Parcels rub and lean against the inside of a van's rear wall, which needs a smooth face that can be wiped down; 3,000 vans a year. The wall's bay is 1,218 mm wide and 1,309 high between welded 40 mm tubes, and this face, together with the rigid foam board that bonds it to the wall's outer skin, must fill the tubes' 40 mm depth without standing into the load space. Starting up a ramp, 800 kg of load can press on it with 1.9 kN, and every kilogram counts.

Bonded to the foam, the sheet works as one face of a sandwich, so it needs little thickness of its own. The 1.9 kN spread over the wall is about 1.2 kPa. Across the 1,218 mm span, with the faces 40 mm apart, that puts only some 9 MPa into a 0.6 mm sheet.

I choose 0.6 mm of aluminium 5052, which doesn't rust where parcels scratch it and weighs about 2.5 kg. The weak point is a hard corner: a dropped crate will dent it, since the foam behind is soft.

The sheet is 1,214 x 1,305 mm, 2 mm short of the tubes on every side, so that it drops into a welded frame that is never quite square. Its corners are rounded to 3 mm. There are no holes, as adhesive holds it, and laser cutting gives the whole part in one step.

The model, in CadQuery:

```python
"""Rear liner."""

import cadquery as cq

HALF = 650
HEIGHT = 1850
SKIN = 1
LINER = 0.6
TUBE = 40
RAIL = (50, 100, 4)
RAIL_Z = 410
RAIL_TOP = RAIL_Z + RAIL[1] / 2

FRAME_X = HALF - SKIN
INNER_X = FRAME_X - TUBE
FRAME_TOP = HEIGHT - SKIN
CEILING = FRAME_TOP - TUBE
DECK = RAIL_TOP + TUBE

result = (
    cq.Workplane("XY")
    .box(2 * INNER_X - 4, CEILING - DECK - 4, LINER, centered=(True, True, False))
    .edges("|Z")
    .fillet(3)
)
```
